- Grips the end of a flat drive belt, 20 mm wide and 0.8 mm thick, polyurethane with steel cords, against a fixed pad.
- Belt pull: up to 540 N along the belt.
- Datum: the belt's centreline on its free face.
- The pad is 40 mm across the belt and 20 mm along it, with two 4.5 mm through holes 15 mm either side of the centreline. M4 screws come through from behind the pad.
- There is no access for a tool on this side.
- A sliding plate passes 7 mm from the belt's face.
- Cleanroom, no loose particles.
- Needed: 900 a year.

No spanner reaches this side, so the clamp has to be its own nut: a plate with two M4 threads. Stainless 304 gives threads that last and needs no coating. The outline is flat, so it is laser-cut and then tapped.

It matches the pad at 40 × 20 mm, with 2 mm corners. The threads lie 15 mm out and leave the belt whole.

With 1 kN in each screw and a friction of 0.3 on both faces, the belt holds 2,000 × 0.3 × 2 = 1,200 N, more than twice the pull. The plate bends between its screws: (1,000 × 15 − 1,000 × 5)/(20 × 4.76²/6) = 132 MPa. So 4.76 mm is thick enough. It gives the threads more than one diameter, and leaves 2.2 mm to the sliding plate.

CAD program (CadQuery, mm):

```python
"""Belt clamp."""

import cadquery as cq

FLOOR_T = 4.76
CLAMP_HALF = 20
CLAMP_L = 20
CLAMP_T = FLOOR_T
CLAMP_HOLES = [(-15, 0), (15, 0)]

clamp = (
    cq.Workplane("XY")
    .box(2 * CLAMP_HALF, CLAMP_L, CLAMP_T, centered=(True, True, False))
    .edges("|Z")
    .fillet(2)
    .faces(">Z")
    .workplane(origin=(0, 0, CLAMP_T))
    .pushPoints(CLAMP_HOLES)
    .hole(4)
)

result = clamp
```
